- Holds the rear end of a brace on a robot arm, one layer away from the beam that supports it.
- Datum: the middle of the 8.2 mm gap between the two, on the axis of the first hole.
- Supporting beam: two holes, at 0 and 8 mm.
- Brace, on the other side: one hole at 0. The brace is 7.4 mm wide and runs almost square to the line of the two holes.
- Holes: 4.9 mm bore, 7.8 mm long, with 6.2 x 0.8 mm counterbores at both ends.
- Load: 37 N along the brace when the arm jams and its motor stalls.
- Pupils push it in and pull it out by hand, many times.
- 100,000 a year.

The brace pulls one layer out from the supporting beam and so tips the piece. Two pins in that beam share the bending. I put two on the other face as well, and the piece then fits either way round. The spare one passes 1.3 mm beside the brace.

Pins that snap in by hand must flex and recover, which suits moulded acetal. Each has a 4.7 mm shank, a 3 mm bore, a 1.6 mm slot and a 5.5 mm lip that catches in the far counterbore. Bending is worst where the slots begin in the supporting beam: 37 N x 13.3 mm over two pins of about 4.4 mm³ each is roughly 56 MPa. Yield is near 65, so a stall leaves little margin.

The body is 15.4 x 7.4 x 7.8 mm and fills the gap with 0.2 mm to spare on each side. Pockets thin its ends. A cross hole for an axle runs through the middle, and the mould draws along it.

CAD program (FreeCAD, mm):

```python
"""Double pin. Two pins on each face, one pitch apart, and a cross hole along y between them.

The origin is the middle of the body, so the brief's datum, on the axis of the first hole, lies at x = -4; the brace is toward +z.
"""

import math
import FreeCAD as App
import Part
from FreeCAD import Vector

PITCH = 8
BEAM_W = 7.4
BEAM_H = 7.8
POCKET_W = 5.2
WEB = 1.8
CROSS, CROSS_RIB = 4.75, 1.79  # hole for a 4.8 mm cross axle, a friction fit
PIN, PIN_BORE, PIN_SLOT, PIN_SLOT_L = 4.7, 3.0, 1.6, 6.6
RIDGE, RIDGE_W, RIDGE_SPAN = 4.97, 0.5, 2.6  # six ridges take the play out of a friction pin
COLLAR, COLLAR_H = 5.9, 0.8
LIP, LIP_H, LIP_RAMP = 5.5, 0.9, 45  # snaps into the counterbore, and lets go at about 15 N
ORIGIN, X, Z = Vector(0, 0, 0), Vector(1, 0, 0), Vector(0, 0, 1)


def turned(points):
    """A solid turned about z from (radius, z) points."""
    profile = [Vector(0, r, z) for r, z in points]
    return Part.Face(Part.makePolygon(profile + profile[:1])).revolve(ORIGIN, Z, 360)


def slot(centers, width, z0, height):
    """An upright solid with round ends, long in x."""
    c, r = centers / 2, width / 2
    wire = Part.Wire([
        Part.LineSegment(Vector(-c, -r, z0), Vector(c, -r, z0)).toShape(),
        Part.Arc(Vector(c, -r, z0), Vector(c + r, 0, z0), Vector(c, r, z0)).toShape(),
        Part.LineSegment(Vector(c, r, z0), Vector(-c, r, z0)).toShape(),
        Part.Arc(Vector(-c, r, z0), Vector(-c - r, 0, z0), Vector(-c, -r, z0)).toShape(),
    ])
    return Part.Face(wire).extrude(Vector(0, 0, height))


def axle_hole(height=BEAM_H):
    """The room of a cross hole with a lead-in at both ends, about z = 0."""
    h = height / 2
    inner, outer = h - 1, h + 0.2
    lead = (outer - inner) * math.tan(math.radians(10))
    r, w = CROSS / 2, CROSS_RIB / 2
    core = turned([(0, -outer), (r + lead, -outer), (r, -inner), (r, inner), (r + lead, outer), (0, outer)])
    core = core.rotated(ORIGIN, Z, 45)  # keeps the seam out of the arms
    side = [(w + lead, -outer), (w, -inner), (w, inner), (w + lead, outer)]
    points = [Vector(x, -(CROSS + 1) / 2, z) for x, z in side + [(-x, z) for x, z in reversed(side)]]
    bar = Part.Face(Part.makePolygon(points + points[:1])).extrude(Vector(0, CROSS + 1, 0))
    return bar.fuse(bar.rotated(ORIGIN, Z, 90)).common(core)


def pin_end():
    """A hollow pin from its collar at z = 0 to its slotted tip; the lip is oval, so that it passes the hole when the slot closes."""
    r, bore, tip, rise = PIN / 2, PIN_BORE / 2, PITCH - 0.1, (LIP - PIN) / 2 / math.tan(math.radians(LIP_RAMP))
    foot = tip - LIP_H
    pin = turned([(bore, 0), (r, 0), (r, foot), (LIP / 2, foot + rise), (LIP / 2, foot + rise + 0.05), (r, tip), (bore, tip)])
    pin = pin.common(slot(LIP + 0.02 - (PIN + 0.1), PIN + 0.1, 0, tip))
    # below z = 0 the collar is solid, to root the pin in the body
    collar = turned([(0, -1.4), (COLLAR / 2, -1.4), (COLLAR / 2, COLLAR_H), (bore, COLLAR_H), (bore, 0), (0, 0)])

    top = foot - 0.3
    ring = turned([(r - 0.2, COLLAR_H), (RIDGE / 2, COLLAR_H), (RIDGE / 2, top), (r - 0.2, top)])
    bars = Part.makeBox(LIP, RIDGE_W, top - COLLAR_H, Vector(-LIP / 2, -RIDGE_W / 2, COLLAR_H))
    bars = bars.multiFuse([
        Part.makeBox(RIDGE_W, LIP, top - COLLAR_H, Vector(x - RIDGE_W / 2, -LIP / 2, COLLAR_H))
        for x in (-RIDGE_SPAN / 2, RIDGE_SPAN / 2)
    ])
    ridges = ring.common(bars)

    pin = pin.fuse(collar).fuse(ridges)
    gap = Part.makeBox(PIN_SLOT, LIP + 1, PITCH, Vector(-PIN_SLOT / 2, -(LIP + 1) / 2, tip - PIN_SLOT_L))
    return pin.cut(gap).removeSplitter()


def pin_carrier(body, spots):
    """Pins on both faces of a connector's body."""
    pin = pin_end().translated(Vector(0, 0, PITCH / 2))
    pins = []
    for side in (0, 180):
        for x, y in spots:
            pins.append(pin.rotated(ORIGIN, X, side).translated(Vector(x, y, 0)))
    return body.multiFuse(pins).removeSplitter()


body = slot(PITCH, BEAM_W, -BEAM_H / 2, BEAM_H)
p = pin_carrier(body, [(-PITCH / 2, 0), (PITCH / 2, 0)])
p = p.cut(axle_hole(BEAM_W).rotated(ORIGIN, X, 90))
for x in (-(PITCH + 1.4) / 2, (PITCH + 1.4) / 2):
    for y in (WEB / 2, -WEB / 2 - BEAM_W):
        p = p.cut(Part.makeBox(2.2, BEAM_W, POCKET_W, Vector(x - 1.1, y, -POCKET_W / 2)))

result = p.removeSplitter()
Part.show(result)
```
